- Link between the shoulder and elbow of a robot that carries 210 kg.
- Datum: the shoulder axis where it crosses the robot's middle plane. y runs along the axis, z up the arm, x forward.
- Shoulder reducer: output face at y = 165. Elbow reducer: output face at y = 210, on a parallel axis at z = 1,075. Both have a 160 mm pilot and thirty M12 threads on a 234 mm circle, in three groups of ten.
- Balancer rod: its eye, 38 mm wide, sits at x = -210, y = 110, on a pin with a 50 mm shank and a 40 mm end. It pulls with up to 30 kN and swings as the arm leans.
- Static bending: about 14 kN m at the shoulder, 7.0 at the elbow. Shoulder drive at peak: 21 kN m.
- End stops: shoulder buffers meet the arm 242 mm from the axis, at y = -26, with up to 115 kN. The elbow's two buffers screw into the arm with M8 studs, 228 mm from the elbow axis at y = 166, and bring up to 120 kN.
- Cables and a hose run up the outer face.
- Needed: 600 a year.

Stiffness decides here, because every bit of bend shows at the tool. A closed box in ductile iron is stiff and cheap. It is sand cast round a core and milled at the joints.

- The waist is about 250 mm deep in the direction of bending, with 14 mm walls. The static moment brings only about 15 MPa there.
- The box leans outward on its way up, since the elbow face lies 45 mm further out than the shoulder face.
- At each end a thick disc takes the thirty M12 screws from outside, with sunk heads. At peak each passes 21,000 / (30 x 0.117) = 6 kN by friction.
- A slot 48 mm wide behind the shoulder takes the rod eye. The pin is held on both sides of it, so it isn't cantilevered.
- A cast lug, about 76 mm wide, meets the shoulder buffers. Another, below the elbow, carries the elbow's buffers.
- A raised strip on the outer face has threads for cable saddles and the hose bracket.

The model, in build123d:

```python
"""Lower arm."""

import functools
import math
from types import SimpleNamespace as Sizes
from build123d import *

UP = Rot()
DOWN = Rot(180, 0, 0)
LEFT = Rot(-90, 0, 0)
RIGHT = Rot(90, 0, 0)


def ring(circle, count, start=0, at=UP):
    """Places on a bolt circle."""
    return [at * Rot(0, 0, start + 360 * k / count) * Pos(circle / 2, 0) for k in range(count)]


def grid(xs, ys, at=UP):
    return [at * Pos(x, y) for x in xs for y in ys]


def on(frames, places, lift=0):
    """The places in each of the frames, lifted along their own z."""
    return [f * p * Pos(0, 0, lift) for f in (frames if isinstance(frames, list) else [frames]) for p in places]


LOWER_ARM = 1075
EDGE = 0.5  # lead-in chamfer
SLIP = 0.12  # pilots above 100 are milled, not bored H7
SNUG = 0.02  # pilots that line a shaft up with a reducer are gauged, H6 on h5
PITCH = {3: 0.5, 4: 0.7, 5: 0.8, 6: 1, 8: 1.25, 10: 1.5, 12: 1.75, 16: 2, 20: 2.5, 24: 3}
TAP_DRILL = {3: 2.5, 4: 3.3, 5: 4.2, 6: 5, 8: 6.8, 10: 8.5, 12: 10.2, 16: 14, 20: 17.5, 24: 21}
CLEAR = {3: 3.4, 4: 4.5, 5: 5.5, 6: 6.6, 8: 9, 10: 11, 12: 13.5, 16: 17.5, 20: 24}
SPOT = {4: 8, 5: 10, 6: 11, 8: 15, 10: 17.5, 12: 19, 16: 26, 20: 38}
BEARINGS = {"6002": (15, 32, 9), "6006": (30, 55, 13), "6009": (45, 75, 16), "6205": (25, 52, 15), "6208": (40, 80, 18), "6302": (15, 42, 13),
            "6826": (130, 165, 18), "NKI 40/30": (40, 55, 30)}
MARK_W, MARK_LENGTH, MARK_DEPTH = 6, 20, 3  # mastering notches, one in each link of a joint: a gauge blade enters both at zero
ARM_BOLTS = [Rot(0, 0, 120 * group + 11 * (k - 4.5)) * Pos(117, 0) for group in range(3) for k in range(10)]
R2 = Sizes(pilot=312, play=SNUG, nose_play=SLIP, spigot=30, tail=40, flange_d=384, flange=35, nose_d=312, nose=140, hub=290, face=155, boss=160, bore=62, race=268,
           bolts=ring(352, 24, 7.5), screw=12, sink=13, out=ARM_BOLTS, out_screw=12, through=False, face_ring=164, ratio=265)
R3 = Sizes(pilot=312, play=SNUG, nose_play=SLIP, spigot=60, tail=30, flange_d=384, flange=35, nose_d=322, nose=54, hub=322, face=70, boss=160, bore=62, race=268,
           bolts=ring(352, 24, 7.5), screw=12, sink=13, out=ARM_BOLTS, out_screw=12, through=False, face_ring=164, ratio=250)
BOSS = 5
DRUM_FACE = 10
BALANCER_Y = 110
CRANK = 210
PIN_D = 40
PIN_SHANK = 50
PIN_SCREWS = ring(66, 4, 45)
LUG_ANGLE = 50
LUG_W = 76
STOP_R = 242
ARM_PARTING, ARM_WALL = 236, 14
ARM_ROWS = [(60, -160, 168, 68, 257, 14), (160, -122, 191, 68, 264, 16), (260, -72, 200, 73, 281, 20), (360, -50, 203, 88, 293, 24),  # z, rear, front, inner, outer, edge radius
            (460, -46, 204, 108, 297, 24), (560, -46, 204, 130, 297, 24), (660, -50, 202, 152, 296, 24), (760, -68, 197, 174, 292, 24),
            (860, -98, 188, 195, 286, 22), (960, -128, 173, 209, 280, 18), (1060, -150, 152, 213, 276, 14)]
ARM_CORE_HOLES = [Pos(90, 240, z) * LEFT for z in (380, 680)]
J2_HUB_D, J2_HUB_IN, J2_HUB_OUT, J2_DISC = 370, 62, 262, 226
J3_HUB_D, J3_HUB_OUT, J3_DISC, ELBOW_FACE = 318, 280, 272, 140
BOLT_TURN = Rot(0, 0, -30)
J2_OUTPUT = Pos(0, DRUM_FACE + R2.face, 0) * LEFT * BOLT_TURN
J3_OUTPUT = Pos(0, ELBOW_FACE + R3.face, LOWER_ARM) * LEFT * BOLT_TURN
J2_DISC_AT, J3_DISC_AT = Pos(0, J2_DISC, 0) * LEFT * BOLT_TURN, Pos(0, J3_DISC, LOWER_ARM) * LEFT * BOLT_TURN
ARM_SINK = 13
J3_DISH_AT, J3_DISH_D = J3_DISC_AT * Pos(0, 0, -6), 176
ARM_NIPPLES = on([J2_DISC_AT, J3_DISH_AT], [Rot(0, 0, -60) * Pos(62, 0)])
ARM_RIB = Sizes(r=340, start=62, arc=28, w=44, root=96, h=22)  # an arc on the inner face, above the shoulder
ROD_PIN_AT = Pos(-CRANK, J2_HUB_OUT + 2, 0) * LEFT
CLEVIS_W, CLEVIS_FLOOR, SPACER_LENGTH = 48, -168, 6
CLEVIS_PAD = Pos(-CRANK, BALANCER_Y - BEARINGS["NKI 40/30"][2] / 2 - SPACER_LENGTH, 0) * LEFT
HARNESS_X, ARM_PAD = 90, 302
ARM_FACE = Location(Plane((HARNESS_X, ARM_PAD, 0), (-1, 0, 0), (0, 1, 0)))  # y along the arm, z outward
ARM_COVER_AT, BRIDGE_AT = ARM_FACE * Pos(0, 520), ARM_FACE * Pos(0, 600)
ARM_COVER_SCREWS = grid((-44, 44), (-170, 0, 170))
BRIDGE_SCREWS = grid((-88, 88), (-18, 18))
J3_STOP_R, J3_STOP_Y, J3_STOP_FACES, J3_BUFFER = 228, 166, (-85, -114), (45, 20, 8)  # the faces' angles above the arm's x
J3_STOPS = [Pos(0, J3_STOP_Y, LOWER_ARM) * Rot(0, -angle, 0) * Pos(J3_STOP_R, 0) * side for angle, side in zip(J3_STOP_FACES, (UP, DOWN))]
ARM_BOSSES = [Pos(x, y, z) * LEFT for x, y, z in ((168, 296, 760), (168, 296, 790), (140, 289, 905))]  # for the user's brackets
SADDLE_SCREWS = grid((-27, 27), (0,))
ARM_SADDLES = [ARM_FACE * Pos(0, z) for z in (250, 810)]


def steps(start, *sizes):
    """Points (r, z) along a stepped round, from (diameter, end) pairs."""
    points = []
    for d, end in sizes:
        points += [(d / 2, start), (d / 2, end)]
        start = end
    return points


def outline(points, at=UP):
    """A sketch from corners (x, y) or (x, y, radius)."""
    with BuildSketch(Plane(at)) as sketch:
        turning = sum(p[0] * q[1] - q[0] * p[1] for p, q in zip(points, points[1:] + points[:1]))
        Polygon(*[p[:2] for p in points][::1 if turning > 0 else -1], align=None)
        for x, y, radius in (p for p in points if len(p) == 3):
            fillet(sketch.vertices().sort_by_distance((x, y, 0))[0], radius)
    return sketch.sketch


def rounded(w, h, radius, at=UP):
    with BuildSketch(Plane(at)) as sketch:
        if radius * 2 < min(w, h):
            RectangleRounded(w, h, radius)
        else:
            SlotOverall(max(w, h), min(w, h), rotation=90 * (h > w))
    return sketch.sketch


def spin(points, at=UP, mode=Mode.ADD):
    """Revolves a half section about z, at one place or several."""
    with BuildPart() as round_body:
        revolve(outline(points, RIGHT), Axis.Z)
    with Locations(*(at if isinstance(at, list) else [at])):
        add(round_body.part, mode=mode)


def boss(at, d, height, draft=0, mode=Mode.ADD):
    """A round that ends at the place, and widens by its draft toward its root."""
    spin([(0, 0), (d / 2, 0), (d / 2 + height * math.tan(math.radians(draft)), -height), (0, -height)], at, mode)


def pad(at, w, h, radius, height, draft=2):
    """The same with an oblong face."""
    more = height * math.tan(math.radians(draft))
    extrude(rounded(w + 2 * more, h + 2 * more, radius + more, at * Pos(0, 0, -height)), height, taper=draft)


def blend(radius):
    """Fillets the seam that the last feature made."""
    fillet(edges(Select.NEW).sort_by(lambda seam: round(seam.center().dot(Vector(1, 2, 3)), 3)), radius)


def drill(places, d, depth):
    boss(places, d, depth, mode=Mode.SUBTRACT)


def seat(places, *bores):
    """A stepped bore from (diameter, depth) pairs, with a lead-in at its mouth."""
    points = steps(-EDGE, *[(d, -depth) for d, depth in bores])
    spin([(0, 0), (points[0][0] + EDGE, 0), *points, (0, points[-1][1])], places, Mode.SUBTRACT)


def tap(places, size, depth, drilled=None):
    """Blind threads; the drill goes three pitches further."""
    drilled = drilled or depth + 3 * PITCH[size]
    spin([(0, 0), *steps(0, (size, -depth), (TAP_DRILL[size], -drilled)), (0, -drilled)], places, Mode.SUBTRACT)


def clearance(places, size, depth, sink=0):
    """Holes for screws, counterbored by sink."""
    sizes = [(SPOT[size], -sink)] if sink else []
    spin([(0, 0), *steps(0, *sizes, (CLEAR[size], -depth)), (0, -depth)], places, Mode.SUBTRACT)


def flipped(places, depth=0):
    """The same holes, from the other side of a wall."""
    return [p * Pos(0, 0, -depth) * DOWN for p in places]


def notch(places):
    for at in places:
        extrude(rounded(MARK_LENGTH, MARK_W, MARK_W / 2, at), -MARK_DEPTH, mode=Mode.SUBTRACT)


ARM_SEATS = [(output * DOWN, (R2.boss, BOSS + 3)) for output in (J2_OUTPUT, J3_OUTPUT)]
SKIRT_BORE, DISC_D = 322, 272
ARM_MARKS = [Pos(180, J2_HUB_IN, 0) * RIGHT, Pos(-158, J3_OUTPUT.position.Y, LOWER_ARM) * RIGHT]
PIN_SHANK_DEPTH = ROD_PIN_AT.position.Y - CLEVIS_PAD.position.Y


def arm_section(z, rear, front, inner, outer, radius, wall=0):
    """Both flanks lean in from the parting."""
    rear, front, inner, outer, radius = rear + wall, front - wall, inner + wall, outer - wall, radius - wall / 2
    below, above = (abs(y - ARM_PARTING) * math.tan(math.radians(2.5)) for y in (inner, outer))
    return outline([(rear + below, inner, radius), (front - below, inner, radius), (front, ARM_PARTING),
                    (front - above, outer, radius), (rear + above, outer, radius), (rear, ARM_PARTING)], Pos(0, 0, z))


def hub(at, d, inner, outer, edge):
    lean = lambda y: d / 2 - abs(y - ARM_PARTING) * math.tan(math.radians(1.5))
    spin([(0, inner), (lean(inner), inner), (d / 2, ARM_PARTING), (lean(outer), outer, *edge), (0, outer)], at * LEFT)


@functools.cache
def arm_outside():
    with BuildPart() as arm:
        loft([arm_section(*row) for row in ARM_ROWS])
        hub(UP, J2_HUB_D, J2_HUB_IN, J2_HUB_OUT, (12,))
        blend(10)
        hub(Pos(0, 0, LOWER_ARM), J3_HUB_D, J3_OUTPUT.position.Y, J3_HUB_OUT, (8,))
        hub(Pos(-CRANK, 0, 0), 96, J2_HUB_IN + 2, ROD_PIN_AT.position.Y, ())
        pad(ARM_FACE * Pos(0, 530), 112, 620, 16, 46, 8)
        blend(10)
        pad(BRIDGE_AT, 196, 64, 10, 24, 3)
        blend(3)
        boss(ARM_BOSSES, 22, 14, 6)
        pad(Rot(0, LUG_ANGLE, 0) * Pos(0, -56, STOP_R + 2) * RIGHT, LUG_W - 1, 60, 8, ARM_PARTING + 56, 1.2)
        sector = [(r * math.cos(math.radians(a)), r * math.sin(math.radians(a)), 3) for a, way in zip(J3_STOP_FACES, (1, -1)) for r in (J3_STOP_R - 26 * way, J3_STOP_R + 26 * way)]
        extrude(outline(sector, Pos(0, ELBOW_FACE + 3, LOWER_ARM) * RIGHT), -80)
        for disc in (J2_DISC_AT, J3_DISC_AT):
            spin([(0, 0), (DISC_D / 2, 0), (DISC_D / 2 + 36, 60), (0, 60)], disc, Mode.SUBTRACT)
        boss(J3_DISH_AT * DOWN, J3_DISH_D, 8, 45, Mode.SUBTRACT)
        with BuildSketch(Plane(Pos(0, ARM_RIB.root, 0) * RIGHT)):
            with BuildLine():
                rib = CenterArc((0, 0), ARM_RIB.r, ARM_RIB.start, ARM_RIB.arc)
            SlotArc(rib, ARM_RIB.w)
        extrude(amount=ARM_RIB.h, taper=35)
        boss(J2_OUTPUT, SKIRT_BORE, R2.face, 1.5, Mode.SUBTRACT)
        boss(J3_OUTPUT, R3.hub + 6, 12, 45, Mode.SUBTRACT)
        spin([(0, 0), (R2.boss / 2 - 3, 0), (R2.boss / 2 - 6, -24, 8), (0, -24)], [face for face, _ in ARM_SEATS], Mode.SUBTRACT)
    return arm.part


@functools.cache
def arm_room():
    with BuildPart() as room:
        loft([arm_section(*row, ARM_WALL) for row in [(116, -138, 182, 68, 260, 15), *ARM_ROWS[1:-1]]])
        for z, d in ((0, J2_HUB_D + 6), (LOWER_ARM, J3_HUB_D + 30)):
            drill(Pos(0, ARM_PAD, z) * LEFT, d, ARM_PAD)
        boss(flipped(ARM_CORE_HOLES), 52, ARM_PAD - 240)
    return room.part


@functools.cache
def arm_casting():
    with BuildPart() as arm:
        add(arm_outside())
        add(arm_room(), mode=Mode.SUBTRACT)
        extrude(rounded(200, CLEVIS_W, 4, Pos(CLEVIS_FLOOR - 100, BALANCER_Y)), 120, both=True, mode=Mode.SUBTRACT)
        boss(CLEVIS_PAD, PIN_SHANK - 2, 6)
    return arm.part


with BuildPart() as arm:
    add(arm_casting())
    for bore in ARM_SEATS:
        seat(*bore)
    clearance(on([J2_DISC_AT, J3_DISC_AT], ARM_BOLTS), 12, 62, ARM_SINK)
    tap(ARM_NIPPLES, 6, 8, 42)
    seat(ROD_PIN_AT, (PIN_SHANK, PIN_SHANK_DEPTH), (PIN_D, ROD_PIN_AT.position.Y - J2_HUB_IN))
    tap(on(ROD_PIN_AT, PIN_SCREWS), 8, 16)
    tap(J3_STOPS, J3_BUFFER[2], 14)
    tap(ARM_BOSSES, 8, 10)
    notch(ARM_MARKS)
    tap(on(ARM_SADDLES, SADDLE_SCREWS) + on(ARM_COVER_AT, ARM_COVER_SCREWS) + on(BRIDGE_AT, BRIDGE_SCREWS), 6, 12)

result = arm.part
```
